- Where it works: inside the recoil spring of a crawler's tensioner, round the M24 tie bolt that holds the spring compressed.
- Job: limit the recoil to 50 mm by fixing the place of a stop nut on that bolt.
- Datum: the front seat's spigot end, 24 mm inside the spring's front end.
- The spring is 615 mm long as fitted. The rear seat's spigot also reaches in 24 mm. The nut is 21.5 mm thick and 36 mm across flats.
- The spring's bore is 96.5 mm.
- Load: allow 60 kN of compression when the rear seat meets the nut.
- Greasy and enclosed. 120 a year.

The length does the work: 615 - 2 x 24 - 21.5 - 50 = 495.5 mm. With the nut run up against the tube, the stop is right without measuring, and the nut cannot creep forward along the thread.

Tube of 38.1 mm outside and 25.4 mm bore slips over the M24 bolt with 1.4 mm to spare and backs the nut across its flats. It also stays well clear of the spring's coils.

Its section is 633 mm², so 60 kN gives 95 MPa. S355 would yield at about 225 kN, and a tube this short would buckle only near 690 kN, so compression governs. It is sawn to length from stock and needs no other work. Inside the spring it is left bare.

The part in OpenSCAD (millimetres):

```openscad
// Stop tube.

$fn = 96;

seat_spigot = [93, 24];
recoil = 50;
spring_l = 615;
tie_nut_t = 21.5;
stop_tube_d = 38.1;
stop_tube_bore = 25.4;
stop_tube_l = spring_l - 2 * seat_spigot[1] - tie_nut_t - recoil;
eps = 0.01;

difference() {
    cylinder(d = stop_tube_d, h = stop_tube_l);
    translate([0, 0, -eps])
        cylinder(d = stop_tube_bore, h = stop_tube_l + 2 * eps);
}
```
